This panel closes the front of a drilling rig's engine housing. Positions are x from the rig's centre plane and z above the engine floor, in mm.

- Area to close: x ±1080, z 0 to 1060.
- The welded frame behind has tapped M6 holes at x ±1047, z 70, 420 and 770, and at x -900, 0 and 900, z 1030.
- Two beams already stand in place and run through it, x 300 to 400 on each side, z 0 to 150. Fuel hoses cross at x 0, z 400.
- Five bought grommets need 102 mm holes at (380, 540), (690, 310), (880, 340), (-620, 550) and (-620, 670).
- It carries a 14 kg cabinet on M8 bolts at x 630 and 950, z 515 and 845, and a 14 kg valve block on M8 bolts at x -930, z 670 and 870.
- Rain and oil reach it, and fitters handle its edges.
- 25 a year.

The panel is a flat cover with many holes, so I laser cut it from 3 mm DC01 sheet and leave it unbent. The cabinet puts only 14 x 9.81 / 4 = 34 N of weight on each bolt.

One opening, 806 mm wide and 430 high, runs out through the lower edge. The panel can then be lowered over the beams, with 3 mm beside each, and the fuel hoses pass under its top edge.

The frame is welded and its screws stand up to 2,094 mm apart. The nine M6 holes are therefore 7 mm, which allows 0.5 mm of error each way. The M8 holes are 9 mm. The two left-hand grommet holes leave an 18 mm bridge, the narrowest in the sheet.

All cut edges are broken on both faces for the fitters' hands, and the sheet is powder coated against rain and oil.

The part in build123d (millimetres):

```python
"""Housing front panel, seen from the front: x from the rig's centre plane, y from the ground, so the engine floor lies at y = 450."""

import math
from build123d import *

def grid(xs, ys):
    return [(x, y) for x in xs for y in ys]


def box_section(w, h, wall):
    return {"type": "box", "w": w, "h": h, "wall": wall, "r": 2 * wall}  # EN 10219


AFT = Vector(0, 1, 0)
CLEAR = {3: 3.4, 4: 4.5, 5: 5.5, 6: 6.6, 8: 9, 10: 11, 12: 13.5, 16: 17.5, 20: 22, 24: 26}  # ISO 273
WALL_X = 280
WALL_T = 20
BELLY_Z = 440
TAIL_Y = 1600
TAIL_BEAM = box_section(100, 150, 8)
FLOOR_T = 10
FLOOR_TOP = BELLY_Z + FLOOR_T
HOUSE_X, ROOF_Z, PANEL_T, HOUSE_POST = 1080, 1510, 3, box_section(60, 60, 6)
POST_X = HOUSE_X - PANEL_T - 30
PANEL_SCREW_ZS, ROOF_SCREW_XS, RAIL_Z = (520, 870, 1220), (-900, 0, 900), ROOF_Z - HOUSE_POST["h"] / 2
END_PANEL_SCREWS = grid((-POST_X, POST_X), PANEL_SCREW_ZS) + grid(ROOF_SCREW_XS, (RAIL_Z,))
END_PANEL_HOLE = 7  # ISO 273 coarse for M6: the screws stand far apart on a welded frame
PANEL_ARCH = (-WALL_X - WALL_T - TAIL_BEAM["w"] - 3, WALL_X + WALL_T + TAIL_BEAM["w"] + 3, 0, 880)
PANEL_PORTS = [(380, 990), (690, 760), (880, 790), (-620, 1000), (-620, 1120)]  # hoses and leads
PANEL_GROMMET = (102, 90)  # hole, bore
PILOT_AT = Vector(-930, TAIL_Y, 1210)
PILOT_TAPS = [(8, 20, AFT, [(0, 0, z) for z in (-90, 110)])]
CABINET_AT = Vector(790, TAIL_Y, 1130)
CABINET_BOLTS = grid((-160, 160), (-165, 165))


def outline(points):
    """A flat face through corners (x, y), or (x, y, radius) where the corner is rounded."""
    spots, ends, edges = [Vector(*p[:2]) for p in points], [], []
    for k, point in enumerate(points):
        here = spots[k]
        back, on = (spots[k - 1] - here).normalized(), (spots[(k + 1) % len(spots)] - here).normalized()
        if len(point) > 2:
            half = math.radians(back.get_angle(on)) / 2
            run, rise = point[2] / math.tan(half), point[2] / math.sin(half) - point[2]
            ends.append((here + back * run, here + on * run))
            edges.append(Edge.make_three_point_arc(ends[-1][0], here + (back + on).normalized() * rise, ends[-1][1]))
        else:
            ends.append((here, here))
    edges += [Edge.make_line(a[1], b[0]) for a, b in zip(ends, ends[1:] + ends[:1]) if (a[1] - b[0]).length > 1e-6]
    face = Face(Wire(edges))
    return face if face.normal_at().Z > 0 else -face


def oblong(x0, x1, y0, y1, r=0):
    return outline([(x, y, r) if r else (x, y) for x, y in ((x0, y0), (x1, y0), (x1, y1), (x0, y1))])


def window(face):
    """Cuts an outline through the plate in hand."""
    extrude(face, 500, both=True, mode=Mode.SUBTRACT)


def holes(d, *spots):
    """Holes along z through the piece in hand."""
    with Locations(*spots):
        Hole(d / 2)


with BuildPart() as panel:
    extrude(oblong(-HOUSE_X, HOUSE_X, FLOOR_TOP, ROOF_Z), PANEL_T)
    window(oblong(*PANEL_ARCH, 20))
    holes(PANEL_GROMMET[0], *PANEL_PORTS)
    holes(END_PANEL_HOLE, *END_PANEL_SCREWS)
    holes(CLEAR[8], *[(CABINET_AT.X + x, CABINET_AT.Z + z) for x, z in CABINET_BOLTS], *[(PILOT_AT.X, PILOT_AT.Z + z) for _, _, z in PILOT_TAPS[0][3]])

result = panel.part
```
